- Carries liquid refrigerant (R134a, up to 16 bar) from the condenser to the filter drier of a refrigerated bench-top bath.
- Datum: centre of the condenser outlet's open end. x points right, y rearward, z up, in mm.
- The outlet is a copper pipe of 8.1 bore that opens to the left. It takes 6 mm of whatever enters it.
- The drier has a copper socket of 8.1 bore, 10 deep. Its mouth lies at (-8.4, 228, 18.9) and opens forward.
- The cabinet's side wall stands at x = -20.8 and the compressor begins at x = 8.5. Beside the wall, the base's rim rises to z = -5.1.
- Condenser and drier are both fixed to the base, so the ends don't move against each other.
- The joints must stay gas-tight for the life of the bath, without service.
- 2,000 a year.

Two copper sockets of 8.1 mm bore have to be joined for good, so this is an 8 mm copper tube, brazed at both ends. The 0.05 mm gap all round draws in the filler. It enters the condenser by 6 mm and the drier by 8 mm.

The wall is 0.6 mm. At 16 bar the hoop stress is 1.6 × 8 / (2 × 0.6) = 10.7 MPa, low even for annealed copper.

The first bend is the tight one, with the side wall 20.8 mm from the outlet. A radius of two diameters, 16 mm, would put the tube's outside 20 mm out, even with no straight before the bend. I use 12.7 mm. The outside then lies 18 mm out, 2.8 mm from the wall.

The drier sits 18.9 mm higher and 5.6 mm further inboard than the run along the wall. One sloping length makes both shifts, between two bends of about 14°. All bends share one radius, so the CNC bender needs one die.

CAD program (FreeCAD, mm):

```python
"""Liquid tube. The origin is on the bench, under the cabinet's middle; the brief's datum lies at (-80.5, -158, 33.1), with the same axes."""

import math

import FreeCAD as App
import Part
from FreeCAD import Vector

T = 1.21
HEAVY = 1.52
PLAY, SKIRT_PLAY = 0.2, 0.3  # between panels that slide together, and between the deck's skirt and the coated walls
DECK_W = 208
CAB_X = DECK_W / 2 - T - SKIRT_PLAY
BASE_X = CAB_X - 2 * T - PLAY
TUBE_D = 8
TUBE_WALL = 0.6
ROWS = 8
ROW_PITCH = 25.4
CONDENSER_Y = -158
CONDENSER_Z = 122
ROW_ZS = [CONDENSER_Z + ROW_PITCH * (k - (ROWS - 1) / 2) for k in range(ROWS)]
SHROUD_W = 133
SOCKET_DEEP = 8
LINE_X = -94.5
LINE_R = ROW_PITCH / 2
HAIRPIN_X, HAIRPIN_LAP = -SHROUD_W / 2 - 14, 6  # the torch stays clear of shroud and fins
DRIER_D = 19
MAST_X = HEAVY - BASE_X
DRIER_AT = (MAST_X + DRIER_D / 2, 70, 52)
PIPE_X = HAIRPIN_X + HAIRPIN_LAP
LIQUID = [(PIPE_X, CONDENSER_Y, ROW_ZS[0]), (LINE_X, CONDENSER_Y, ROW_ZS[0]), (LINE_X, -60, ROW_ZS[0]),
          (DRIER_AT[0], 20, DRIER_AT[2]), (DRIER_AT[0], DRIER_AT[1] + SOCKET_DEEP, DRIER_AT[2])]
points = [Vector(*p) for p in LIQUID]
d = TUBE_D
wall = TUBE_WALL
radius = LINE_R

edges = []
start = points[0]
for before, corner, after in zip(points, points[1:], points[2:]):
    back = (before - corner).normalize()
    ahead = (after - corner).normalize()
    half = back.getAngle(ahead) / 2
    setback = radius / math.tan(half)
    bend_start = corner + back * setback
    bend_end = corner + ahead * setback
    bend_mid = corner + (back + ahead).normalize() * (radius / math.sin(half) - radius)
    edges.append(Part.LineSegment(start, bend_start).toShape())
    edges.append(Part.Arc(bend_start, bend_mid, bend_end).toShape())
    start = bend_end
edges.append(Part.LineSegment(start, points[-1]).toShape())
path = Part.Wire(edges)


def sweep(r):
    profile = Part.Wire(Part.makeCircle(r, points[0], points[1] - points[0]))
    return path.makePipeShell([profile], True, False)


pipe = sweep(d / 2).cut(sweep(d / 2 - wall))

result = pipe
Part.show(result)
```
